A button on a pool robot frees its lid through this part. Positions are from the pivot axis, h toward the button and v up.

- Bearings: two ribs from h −5.5 to 5.5, 36 mm apart inside and 2.8 thick at the deck, 36.6 and 2.2 at the pivot. Their slots are 4.3 mm wide and open below; once the catch is in, the part beneath shuts them at v −2.15.
- Lid tongue: comes down to v 9 between h −3.5 and −0.7. Its window is 20 mm wide, from v 13.5 to 18.5.
- Shutting the lid must latch it by itself.
- Button stem: 41 mm wide, rests at h 19, v 9 and moves down 3.7 mm. It may be pressed off centre.
- Spring: 7.5 mm outside, 5.9 inside, 20 long when free, 1.7 N/mm; stands on v −7 at h 14. It must hold the button up with 7 N or more.
- Deck above at v 21.6.
- Load: 60 N upward on the tongue, if someone lifts the robot by its lid.
- Chlorinated water with grit, no grease.
- Yearly quantity: 30,000.

One acetal crank serves as hook, lever and pivot. Acetal slides on the tongue and in the slots without grease.

The nose is 18 mm wide and overlaps the tongue by 1.8 mm. Its top is sloped, so the descending tongue pushes it aside. Its underside is flat. A pull of 60 N acts at most 2.5 mm beside the pivot and turns the catch with 150 N mm. The spring, 13.2 mm long here, holds it with 11.6 N × 14 mm = 162 N mm.

At the button that spring gives 162 / 19 = 8.5 N. The full 3.7 mm of travel turns the catch 11°, which draws the nose about 0.9 mm clear of the tongue.

The pad under the stem is 42 mm wide, so an off-centre press still works. A pip centres the spring. With the spring's push added, the 4 mm pivot pins carry 36 N each and see about 11 MPa in bending. The part is drawn along its pivot, so the hook needs no slide.

CAD program (CadQuery, mm):

```python
"""Catch. The pivot axis, from which the brief measures, lies at x = 156, z = -16 and runs along y; h points along x, v along z."""

import math
import cadquery as cq

DRAFT = 0.8
TONGUE_U = 152.5
TONGUE_T = 2.8
WINDOW_W = 2.5
BUTTON_U = 175
STEM_HALF = 21  # the button bears on the catch over nearly its whole width
CATCH_AT, CATCH_HALF, CATCH_PIN, LEVER_W, CATCH_SPRING_U = (156, -16), 17.5, 4, -7, 170


def tan(degrees):
    return math.tan(math.radians(degrees))


def contour(points, inset):
    """Corners of a closed outline, anticlockwise, moved inward by inset."""
    corners = []
    for a, b, c in zip(points[-1:] + points[:-1], points, points[1:] + points[:1]):
        come = (cq.Vector(*b) - cq.Vector(*a)).normalized()
        go = (cq.Vector(*c) - cq.Vector(*b)).normalized()
        reach = inset / (1 + come.dot(go))
        corners.append((b[0] - (come.y + go.y) * reach, b[1] + (come.x + go.x) * reach))
    return corners


def oblong(x0, x1, y0, y1):
    return [(x0, y0), (x1, y0), (x1, y1), (x0, y1)]


def post(d, h, at, direction, draft=DRAFT):
    """Drafted boss: diameter d at its foot, smaller toward its end."""
    return cq.Solid.makeCone(d / 2, d / 2 - h * tan(draft), h, cq.Vector(*at), cq.Vector(*direction))


def across(points, half, draft=0.55):
    """An x, z outline drawn out from the middle plane to y = -half, smaller toward its end."""
    return (
        cq.Workplane("XZ")
        .polyline(points).close()
        .workplane(offset=half)
        .polyline(contour(points, half * tan(draft))).close()
        .loft(ruled=True)
    )


(u, w), face, low = CATCH_AT, TONGUE_U + TONGUE_T + 0.4, LEVER_W - 2.8
crank = [
    (u - 2.2, w - 2.2),
    (u + 2.2, w - 2.2),
    (u + 4.5, low),
    (BUTTON_U + 3, low),
    (BUTTON_U + 3, LEVER_W),
    (face + 3.2, LEVER_W),
    (face + 2.6, 3.4),
    (face + 1.2, 3.4),
    (face, 1.6),
    (face, low - 1),
    (u - 2.2, w + 2),
]
nose = [
    (face - 2.2, 0.2 - WINDOW_W),
    (face + 1, 0.2 - WINDOW_W),
    (face + 1, 1.6),
    (face, 1.6),
    (face - 2.2, 0.7 - WINDOW_W),
]
pad = oblong(CATCH_SPRING_U - 3, BUTTON_U + 3, low, LEVER_W)

catch = (
    across(crank, CATCH_HALF)
    .union(across(nose, 9))
    .union(across(pad, STEM_HALF))
    .union(cq.Workplane(obj=post(CATCH_PIN, 3.6, (u, -CATCH_HALF, w), (0, -1, 0))))
)
catch = catch.union(catch.mirror("XZ"))
# pip for the spring
catch = catch.union(cq.Workplane(obj=post(3.8, 3.5, (CATCH_SPRING_U, 0, low + 1), (0, 0, -1), 8)))

result = catch
```
